Needed: the housing over a servo motor's resolver and board, open at the rear for service. 3,000 a year, IP65. Datum: its front edge; angles from the top.

- Motor tube: 81 outside; a 77 spigot with an O-ring enters 5.5 deep.
- Rear shield: 66 diameter, face at 8.5, M3 threads on a 59 circle, 68°, 180°, 292°. It sets the cover's position.
- Resolver inside: 52.4 diameter, goes in and out from the rear, between the cover's fastenings. Three clamps, 9 wide, hold it on the 59 circle, 33°, 153°, 273°.
- Lid: 77 diameter, 6 thick, with an O-ring, flush at 53.5. Four M3 screws on a 66 circle, 50°, 135°, 225°, 310°, with bonded seals under their heads.
- Board inside: 54 diameter, with three ears to radius 33.5 at 90°, 210°, 330°.
- Connector housing: sits on an 81 diameter, with M3 screws at 50° and 310°, 9 and 33.5 from the datum. About 20 leads rise into it between 10 and 34.
- Rating plate below: two 2 mm grooved pins at 135° and 225°, 20.5 from the datum.

Ribs, ears and a thin wall in one hollow piece suit pressure die casting, and 3,000 a year carry the die. The hollow widens toward the lid by 1° a side, so the core draws out, and the wall is 2.8 to 3.7 mm, less at the O-ring seats.

That wall is too thin for a sealed screw hole. Four ribs, 7 mm wide, run along the inside at 50°, 135°, 225° and 310°. They take the lid's screws lengthwise and the connector housing's screws and the plate's pins from outside, so every one of those holes ends blind in solid metal. The lid's screws stand inside its O-ring, so there the seals under their heads keep the water out.

Three ears, 4 mm thick, rest on the shield at 8.5 mm and are screwed to it from the rear. Both O-ring seats are turned to 77 mm after casting. Their mouths open to 78.2 mm at 20°, so the rubber is squeezed in without being cut. A window, 24 x 26 mm with 5 mm corners, is milled in the top for the leads.

The part in CadQuery (millimetres):

```python
"""Rear cover. Z runs to the rear from the front edge, and X points to the top.

A name that ends in _AT is a station behind the motor's flange face; the cover's front edge lies at TUBE_END_AT.
"""

import math
import cadquery as cq

LEAD = 0.5  # lead-in chamfer
BREAK = 0.2  # broken edge
PITCH = {2.5: 0.45, 3: 0.5, 4: 0.7, 5: 0.8}  # ISO metric coarse
CLEAR = {2.5: 2.9, 3: 3.4, 4: 4.5, 5: 5.5}  # clearance holes
SHORT_DRILL = 1.6  # pitches of drilled hole under a thread that must stay blind in a thin wall
RAMP, RAMP_ANGLE = 0.6, 20  # lead-in of a bore that takes an O-ring, which stands 0.3 proud
BODY_D, TUBE_END_AT, REAR_AT = 81, 162.5, 216
TAIL_D = 77
SHIELD_AT = 150
SHIELD_BOSS_D = 66
SHIELD_L = 21
REAR_PCD = 59
COVER_CLOCKS = (68, 180, 292)
RIB_CLOCKS = (50, 135, 225, 310)  # of the cover's ribs and the lid's screws; uneven, so that the lid fits one way only
SHIELD_END_AT = SHIELD_AT + SHIELD_L
COVER_L, COVER_EDGE = REAR_AT - TUBE_END_AT, 1
COVER_SEAT_L = 6
COVER_MOUTH_D = 75.4
CORE_DRAFT = 1
RIB_W, RIB_R, FOOT_THREAD = 7, 1, 4.3  # four ribs take the lid's screws and keep the radial holes blind
EAR_W, EAR_T, EAR_IN, EAR_DRAFT = 8, 4, 26.9, 3  # three ears are screwed to the shield
EAR_FACE = SHIELD_END_AT - TUBE_END_AT
LID_T = 6
LID_PCD = 66
LID_THREAD = 8
WINDOW_AT, WINDOW_L, WINDOW_W, WINDOW_R = 184.5, 24, 26, 5
HOUSING_AT = 163
FOOT_CLOCK = 50
FOOT_SCREWS = (8.5, 33)
LABEL_AT = 163
LABEL_L = 40
LABEL_T = 0.5
RIVET_CLOCKS = (135, 225)
RIVET_AT = LABEL_AT + LABEL_L / 2
RIVET_D = 2
RIVET_L = 4


def tan(degrees):
    return math.tan(math.radians(degrees))


def polar(r, degrees):
    return r * math.cos(math.radians(degrees)), r * math.sin(math.radians(degrees))


def clocked(r, clocks, z=0):
    return [(*polar(r, a), z) for a in clocks]


def radial(piece, z, clock, r):
    """The piece at a place on a round piece, with its Z pointing away from the axis."""
    return piece.rotate((0, 0, 0), (0, 1, 0), 90).translate((r, 0, z)).rotate((0, 0, 0), (0, 0, 1), clock)


def turned(outline):
    """A round piece, from the (diameter, z) of its half section."""
    return cq.Workplane("XZ").polyline([(d / 2, z) for d, z in outline]).close().revolve(360, (0, 0, 0), (0, 1, 0))


def drilled(d, depth):
    """Outline of a drilled hole's end, with the drill's point."""
    return [(d, depth), (0, depth + d / 2 / tan(70))]


def drill_depth(m, thread, spare=3):
    return thread + spare * PITCH[m]


def tapped(m, thread, spare=3):
    """A blind tapped hole, down from z = 0."""
    core = m - PITCH[m]
    outline = [(0, 0), (m, 0), (m, thread), (core, thread), *drilled(core, drill_depth(m, thread, spare))]
    return turned([(d, -z) for d, z in outline])


SEAT = [(TAIL_D + 2 * RAMP, 0), (TAIL_D, RAMP / tan(RAMP_ANGLE)), (TAIL_D, COVER_SEAT_L)]
COVER_SEAT = [*SEAT, (SHIELD_BOSS_D + 2 * LEAD, COVER_SEAT_L), (SHIELD_BOSS_D + 2 * LEAD, EAR_FACE)]
LID_SEAT = [(d, COVER_L - z) for d, z in SEAT]
FOOT_PLACES = [(HOUSING_AT + x, side * FOOT_CLOCK) for side in (1, -1) for x in FOOT_SCREWS]
RIVET_DEPTH = RIVET_L - LABEL_T + 0.5


def drafted_rib(top, inside, width, draft):
    """A round-ended rib along X, which widens from its top down to z = 0."""
    spread = 2 * top * tan(draft)
    return (
        cq.Workplane("XY", origin=(inside + 1.5 * width, 0, 0))
        .slot2D(3 * width + spread, width + spread)
        .workplane(offset=top)
        .slot2D(3 * width, width)
        .loft(ruled=True)
    )


def on_wall(edge):
    """Whether an edge of the room joins a rib or an ear to the outer wall."""
    c = edge.Center()
    return edge.geomType() != "LINE" and math.hypot(c.x, c.y) > LID_PCD / 2 + 2 and 0.1 < c.z < COVER_L - 0.1


def cover_room():
    """The cast hollow of the rear cover, which widens toward the lid."""
    room = cq.Workplane(obj=cq.Solid.makeCone(COVER_MOUTH_D / 2 - COVER_L * tan(CORE_DRAFT), COVER_MOUTH_D / 2, COVER_L))
    rib = drafted_rib(COVER_L, (LID_PCD - RIB_W) / 2, RIB_W, CORE_DRAFT)
    ear = drafted_rib(EAR_FACE + EAR_T, EAR_IN, EAR_W, EAR_DRAFT)
    for piece, clocks in ((rib, RIB_CLOCKS), (ear, COVER_CLOCKS)):
        for a in clocks:
            room = room.cut(piece.rotate((0, 0, 0), (0, 0, 1), a))
    return room.edges().filter(on_wall).fillet(RIB_R)


cover = (
    cq.Workplane("XY")
    .circle(BODY_D / 2)
    .extrude(COVER_L)
    .faces(">Z")
    .edges()
    .fillet(COVER_EDGE)
    .faces("<Z")
    .edges()
    .chamfer(BREAK)
    .cut(cover_room())
)
for seat in (COVER_SEAT, LID_SEAT):
    cover = cover.cut(turned([(0, seat[0][1]), *seat, (0, seat[-1][1])]))

window = (
    cq.Workplane("YZ", origin=(BODY_D / 2, 0, WINDOW_AT - TUBE_END_AT))
    .rect(WINDOW_W, WINDOW_L)
    .extrude(-7)
    .edges("|X")
    .fillet(WINDOW_R)
)
cover = cover.cut(window)

ear_holes = cq.Workplane("XY").pushPoints(clocked(REAR_PCD / 2, COVER_CLOCKS)).circle(CLEAR[3] / 2).extrude(COVER_L)
cover = cover.cut(ear_holes)

for place in clocked(LID_PCD / 2, RIB_CLOCKS, COVER_L - LID_T):
    cover = cover.cut(tapped(3, LID_THREAD).translate(place))
for station, a in FOOT_PLACES:
    cover = cover.cut(radial(tapped(3, FOOT_THREAD, SHORT_DRILL), station - TUBE_END_AT, a, BODY_D / 2))
rivet_hole = cq.Workplane("XY").circle(RIVET_D / 2).extrude(-RIVET_DEPTH)
for a in RIVET_CLOCKS:
    cover = cover.cut(radial(rivet_hole, RIVET_AT - TUBE_END_AT, a, BODY_D / 2))

result = cover
```
